Play in a roller guide is taken out by shifting each track roller toward its rod, by at least 0.4 mm either way. Design the pin that does it: eight per axis, 2,400 a year.

Depths are from the outer face of the aluminium bar that holds it:

- 0 to 4.5 mm: outer wall, bored 22 mm.
- 5.55 to 21.45 mm: the roller's inner ring, bore 12, outside 18.
- To 23.45 mm: a loose 2 mm shim, bore 12, against the inner wall.
- 23.45 to 26.4 mm: a 10 mm blind bore, in line with the outer one, with an M6 thread behind it.

A countersunk M6 × 35 screw clamps everything and must hold the setting against 2,400 N on the roller. The fitter works through a 25 mm hole in front of the face, turns the pin by hand tool, and must see which way it points. Nothing may stand out of the face.

The pin turns about one axis and carries the roller on another, 0.5 mm away, which gives ±0.5 mm. A 21.96 mm head and a 9.97 mm pilot in line with it run in the two bores, so the pin stays square in both walls. The journal between them is 11.98 mm.

A 16 mm collar bears on the roller's inner ring. The journal is 17.5 mm long, 0.4 less than ring and shim together, so the screw squeezes collar, ring and shim against the wall, and friction holds the setting. The pilot ends 0.4 mm short of its bore's floor for the same reason.

The screw's head sinks into the pin's head. Beside it are two 2.5 mm holes for a pin key and a small dot that marks the throw.

Free-cutting steel, turned on two centres and blackened, suits this small stepped shape.

The model, in CadQuery:

```python
"""Eccentric. Its head's face lies at z = 0; the journal stands off toward +x."""

import cadquery as cq

SINK = {5: 11.4, 6: 13.6}
ROLLER_W = 15.9
ROLLER_BORE = 12
THROW = 0.5
BAR_OUT = 13.5
ECC_D, ECC_HEAD, ECC_COLLAR, ECC_JOURNAL, ECC_HOLE = 22, 4.5, 16, 17.5, 6.4
PILOT_BORE, ECC_L = 10, 26  # the eccentric turns in both walls: on its head, and on a pilot in line with it
ECC_SHOULDER, ECC_HEAD_D, ECC_JOURNAL_D, PILOT_D = BAR_OUT - ROLLER_W / 2, ECC_D - 0.04, ROLLER_BORE - 0.02, PILOT_BORE - 0.03
KEY_D, KEY_R, KEY_DEEP, DOT_D, DOT_DEEP = 2.5, 8.8, 2.5, 1.5, 0.3  # holes for the pin key, and a dot that marks the throw

eccentric = (
    cq.Workplane("XY")
    .circle(PILOT_D / 2)
    .extrude(-ECC_L)
    .faces("<Z")
    .edges()
    .chamfer(0.3)
    .pushPoints([(0, 0)])
    .circle(ECC_HEAD_D / 2)
    .extrude(-ECC_HEAD)
    .pushPoints([(THROW, 0)])
    .circle(ECC_COLLAR / 2)
    .extrude(-ECC_SHOULDER)
    .pushPoints([(THROW, 0)])
    .circle(ECC_JOURNAL_D / 2)
    .extrude(-(ECC_SHOULDER + ECC_JOURNAL))
    .pushPoints([(0, 0)])
    .cskHole(ECC_HOLE, SINK[6], 90)
    .pushPoints([(0, -KEY_R), (0, KEY_R)])
    .hole(KEY_D, KEY_DEEP)
    .pushPoints([(KEY_R, 0)])
    .hole(DOT_D, DOT_DEEP)
)

result = eccentric
```
